A centrifuge's lid is locked by one part that slides sideways under the deck. Here x runs to the right from the machine's middle, and depths are below the deck's top.

1. Two strikers, 4 mm thick, hang at x = ±215. Each has a window 16 mm wide and 20 mm high, with its sill 25 mm down and its tip 32 mm down. The lid may stand 2 mm high and must be drawn down.
2. An eccentric, 40 mm across with 10 mm throw, turns about x = 232, 92 mm down. Half a turn locks, toward the left, with 0.9 N m.
3. Two guide pins, 10 mm thick, stand at x = ±145, 47 mm down, with 4.4 mm between their shoulders.
4. Two switch plungers lie 86 mm down. One at x = -185.6 faces right and reports "locked"; one at x = -156.4 faces left and reports "released". Each trips after 1.2 mm of 6.5.
5. Side walls stand at x = ±275.5.
6. Pushing up the lid must not unlock it.

1,500 a year.

Both hooks must move together and agree with the switches. I cut hooks, yoke, guide slots and switch cam as one profile from 4 mm C45, so no joint can shift between them.

The eccentric moves the bar by 20 mm. Locked, each hook reaches 12 mm past its striker; released, it stands 4 mm clear. The hook's lower edge starts with a wedge that rises 3.5 mm over 9.5 mm and gathers a lid standing 2 mm high. Behind the wedge it is level, so lifting the lid gives no sideways push.

The motor's 0.9 N m at 10 mm is 90 N, and the wedge turns it into 90 × 9.5 / 3.5 = 244 N. If one hook takes it all, its 16 mm post bends with 244 × 40 mm over 171 mm³: 57 MPa, plus 4 in tension.

The yoke's window is 40.5 × 62 mm, as the eccentric also moves 10 mm up and down. The guide slots have 1.2 mm to spare at each end. A 14 mm wide tongue presses either plunger by 2.4 mm.

The part in CadQuery (millimetres):

```python
"""Lock bar, drawn in its locked place. z points up, and the deck's top is at z = DECK."""

import cadquery as cq

DECK = 362
PLATE = 4
LUG_X = 215  # the strikers hang this far to either side of the middle
STRIKER_SILL = -25
THROW = 10
CAM_D = 40
CAM_X, CAM_Z = 232, DECK - 92
GUIDES = [(x, DECK - 47) for x in (-145, 145)]
GUIDE_D = 10
DOG_X, DOG_Z = (-188, -174), DECK - 86


def outline(corners):
    """A plate whose corners are (u, v) or (u, v, radius)."""
    shape = cq.Workplane("XZ").polyline([c[:2] for c in corners]).close().extrude(PLATE / 2, both=True)
    for u, v, radius in (c for c in corners if len(c) == 3):
        shape = shape.edges("|Y").edges(cq.selectors.NearestToPointSelector((u, 0, v))).fillet(radius)
    return shape


def rounded(x, z, width, height, radius):
    """A rectangular plate with rounded corners, centred on (x, z)."""
    return (
        cq.Workplane("XZ")
        .center(x, z)
        .rect(width, height)
        .extrude(PLATE / 2, both=True)
        .edges("|Y")
        .fillet(radius)
    )


sill, beam = DECK + STRIKER_SILL, GUIDES[0][1]
hook = outline([(22, beam), (38, beam), (38, sill + 14, 6), (-14, sill + 14, 3), (-14, sill + 3.5, 1), (-4.5, sill), (22, sill, 2)])  # its wedge draws the lid down

slots = (
    cq.Workplane("XZ")
    .pushPoints([(x - THROW, z) for x, z in GUIDES])
    .slot2D(2 * THROW + 2 + GUIDE_D + 0.4, GUIDE_D + 0.4)
    .extrude(PLATE, both=True)
)

bar = (
    rounded(30, beam, 2 * LUG_X + 16, 24, 3)
    .union(hook.translate((LUG_X, 0, 0)))
    .union(hook.translate((-LUG_X, 0, 0)))
    .union(rounded(sum(DOG_X) / 2, DOG_Z + 12, DOG_X[1] - DOG_X[0], 40, 2))  # works the two position switches
    .union(rounded(CAM_X - THROW, CAM_Z, CAM_D + 20, CAM_D + 2 * THROW + 20, 6))
    .cut(rounded(CAM_X - THROW, CAM_Z, CAM_D + 0.5, CAM_D + 2 * THROW + 2, 4))
    .cut(slots)
)

result = bar
```
